To join a flared PFA tube, 12.7 mm outside with a 1.6 mm wall, to a chemical valve, we need 10,000 hand-tightened nuts a year, two for each valve. The valve's spigot has a 3/4-20 UNEF thread 8 mm long; from the thread's outer end a 12.7 mm nose runs on for 10 mm and finishes in a 45° cone, and the flare slips over all of it. The valve's flat face is 10 mm behind the thread's outer end, and there is room for 30 mm across. The nut has to press the flare on the cone and hold 3 bar at 5 to 90 °C, among acid fumes and the odd drip.

A drip of acid may reach it, so the nut is PFA, which resists the same liquids as the tube and, unlike PTFE, can be injection moulded. An unscrewing core forms the thread.

Inside, 9 mm of thread leads to a 16.2 mm room for the flare, which is 12.7 + 2 × 1.6 = 15.9 mm across. The room ends in a 45° cone that pinches the tube wall against the nose. A 12.9 mm hole lets the tube through with 0.1 mm to spare all round.

Outside, the nut tapers from 23.4 to 22.4 mm over 19.5 mm, which gives the mould its draft and leaves 2.2 mm of wall over the thread at the open end. Eight round ribs, 24.4 mm across, give wet gloves a grip and run along the pull, so they need no slides. PFA creeps, so the nut should be retightened after the first hot cycle.

The model, in CadQuery:

```python
"""Union nut. The origin is in the middle of its open end; Z points along the tube, away from the valve."""

import cadquery as cq

DRAFT = 0.5  # degrees
TUBE_D = 12.7
PORT_THREAD = 19.05
NUT_D, NUT_TIP_D, NUT_HOLE = 23.4, 22.4, TUBE_D + 0.2
NUT_L = 19.5
NUT_EDGE = 1.5
NUT_RIBS, NUT_RIB_D, NUT_RIB_L, NUT_OVER_RIBS = 8, 2, 18.6, 24.4
NUT_THREAD_L = 9
FLARE_D, FLARE_L, PINCH_L = 16.2, 15.5, 1.6  # room for the flared tube, and the 45 degree cone that presses it on the nose


def turned(*points):
    """A solid of revolution about Z from (diameter, z) points."""
    return (
        cq.Workplane("XZ")
        .polyline([(d / 2, z) for d, z in points])
        .close()
        .revolve(360, (0, 0, 0), (0, 1, 0))
    )


nut = turned((0, 0), (NUT_D, 0), (NUT_TIP_D, NUT_L), (0, NUT_L))
nut = nut.faces(">Z").edges().fillet(NUT_EDGE)

# grip ribs
ribs = (
    cq.Workplane("XY")
    .polarArray((NUT_OVER_RIBS - NUT_RIB_D) / 2, 180 / NUT_RIBS, 360, NUT_RIBS)
    .circle(NUT_RIB_D / 2)
    .extrude(NUT_RIB_L, taper=DRAFT)
)

bore = turned((0, 0), (PORT_THREAD, 0), (PORT_THREAD, NUT_THREAD_L), (FLARE_D + 0.2, NUT_THREAD_L), (FLARE_D, FLARE_L),
              (NUT_HOLE + 0.1, FLARE_L + PINCH_L), (NUT_HOLE, NUT_L), (0, NUT_L))

result = nut.union(ribs).cut(bore)
```
